A rubber shaft seal needs a hard face where a toothed hub can run against it with up to 16.2 kN. The hub's end face reaches 112.6 mm diameter, with tooth roots at 107 mm and teeth 6.3 mm apart. All parts share one axis: the seal sits in a 118.5 mm bore and needs rubber round this part's rim, while a second steel ring of 102 mm outside diameter lies further back and must be free to move past the inner edge. Rubber is bonded to the rear face and carries the thrust on to a retaining ring. The part works in grease, 3,000 are needed a year, and the shop has no press.

This is a flat ring, so it is cut by laser from 3 mm DC01 sheet and needs no press tool. Mild steel is enough, as the rubber behind supports the whole rear face.

The outside is 115 mm, which leaves 1.75 mm a side for rubber in the 118.5 mm bore. The inside is 105 mm, 1.5 mm a side clear of the ring further back and still under the hub's 107 mm tooth roots, so the hub lands on a continuous band as well as on its tooth ends.

The rear face measures π/4 × (115² − 105²) = 1,728 mm², and the thrust presses on the rubber with 16,200 / 1,728 = 9.4 MPa. The 3 mm thickness bridges the spaces between the teeth.

The part in CadQuery (millimetres):

```python
"""Outer washer."""

import cadquery as cq

WASHER_T = 3
OUTER_WASHER_OD, OUTER_WASHER_ID = 115, 105

result = (
    cq.Workplane("XY")
    .circle(OUTER_WASHER_OD / 2)
    .circle(OUTER_WASHER_ID / 2)
    .extrude(WASHER_T)
)
```
